A sealed camera housing turns round a fixed hollow axle. Its side wall is only 4 mm thick, so we need a separate piece there to carry the bearing and keep the water out. Measure outwards from the wall's outer face.

The wall has an M30 x 0.75 thread right through. The axle is 17 mm up to 5 mm out; a cone leads to a ground 22 mm land from 7.5 to 11.3 mm; then comes a 30 mm collar up to a fixed upright at 14 mm. Inside, a 19.8 mm spacer surrounds the axle. A gear bracket with a 28 mm bore, from 4 to 10.4 mm behind the wall's outer face, must be centred on the axle.

Outside, keep within 50 mm diameter. The housing weighs about 1.4 kg and goes to 60 m depth. It must go in from outside. 40 a year.

Everything here has to share the axle's centre line, so it is a turned part in 6061-T6, anodised.

It screws into the wall from outside and stops on a 45 mm flange. An O-ring groove in the flange's underside, 39.5 mm across, seals it, and outside pressure pushes the flange onto that seal. A 4 mm hole in the rim takes a hook spanner.

From inside outwards, the bore is 23 mm to clear the spacer, 26 mm for a 17 x 26 x 5 ball bearing, and 30 mm for a 22 x 30 x 6 pressure seal. The last 2 mm open to 31 mm and surround the axle's collar, which shields the seal's open side. The hub ends at 13 mm, 1 mm short of the upright.

Behind the thread, a 27.98 mm spigot reaches 3.5 mm into the gear bracket and centres it. Bearing and seal seats are turned in one chucking.

CAD program (FreeCAD, mm):

```python
"""Right hub."""

import math

import FreeCAD as App
import Part
from FreeCAD import Vector

GLAND = {1: (1.5, 0.75), 1.5: (2, 1.15)}  # O-ring cord: groove width and depth
B6803 = (17, 26, 5)
TILT_SEAL = (22, 30, 6)
LEAD = 0.3
FIT = 0.02
POINT = math.tan(math.radians(20))  # 140 degree drill point
WALL = 4
HUB_D, RIGHT_HUB_L, LEFT_HUB_L, HUB_CONE = 45, 13, 11, (5.5, 4.5)
HUB_M = 30
HUB_RELIEF = (28.8, 1.3)
HUB_RING = 39.5
HUB_SPIGOT = (28, -7.5)
HOOK_D, HOOK_DEPTH, HOOK_Z = 4, 3, 5  # hole in the flange's rim, on the +X side, for a DIN 1810 B spanner


def gland(d, cord):
    width, depth = GLAND[cord]
    return Part.makeCylinder((d + width) / 2, depth).cut(Part.makeCylinder((d - width) / 2, depth))


def runs(start, *steps, way=-1):
    """Radius and z along turned steps (diameter, end, chamfer at the start, chamfer at the end); way = 1 in a bore."""
    line, z = [], start
    for d, end, first, last in [(*step, 0, 0)[:4] for step in steps]:
        line += [(d / 2 + way * first, z), (d / 2, z + first)] if first else [(d / 2, z)]
        line += [(d / 2, end - last), (d / 2 + way * last, end)] if last else [(d / 2, end)]
        z = end
    return line


def hollow(start, *steps):
    return runs(start, *steps, way=1)


def turned(outside, inside):
    points = [Vector(r, 0, z) for r, z in outside + inside[::-1]]
    half = Part.Face(Part.makePolygon(points + points[:1]))
    return half.revolve(Vector(0, 0, 0), Vector(0, 0, 1), 360)


SEAL_SEAT_Z = B6803[2]
HUB_THREAD = ((HUB_M, -HUB_RELIEF[1], 0.4), (HUB_RELIEF[0], 0))
HUB_BORE = ((23, 0), (B6803[1], SEAL_SEAT_Z, 0, LEAD), (TILT_SEAL[1], LEFT_HUB_L, 0, LEAD))
RIGHT_HUB = (runs(HUB_SPIGOT[1], (HUB_SPIGOT[0] - FIT, 0.2 - WALL, LEAD), *HUB_THREAD, (HUB_D, RIGHT_HUB_L - HUB_CONE[1])) + [(HUB_D / 2 - HUB_CONE[0], RIGHT_HUB_L)],
             hollow(HUB_SPIGOT[1], *HUB_BORE, (31, RIGHT_HUB_L)))


def hub(section):
    body = turned(*section).cut(gland(HUB_RING, 1.5))
    inward = Vector(-1, 0, 0)
    # the drill starts 1 mm outside the rim
    hole = Part.makeCylinder(HOOK_D / 2, HOOK_DEPTH + 1, Vector(HUB_D / 2 + 1, 0, HOOK_Z), inward)
    point = Part.makeCone(HOOK_D / 2, 0, POINT * HOOK_D / 2, Vector(HUB_D / 2 - HOOK_DEPTH, 0, HOOK_Z), inward)
    return body.cut(hole).cut(point)


result = hub(RIGHT_HUB)
Part.show(result)
```
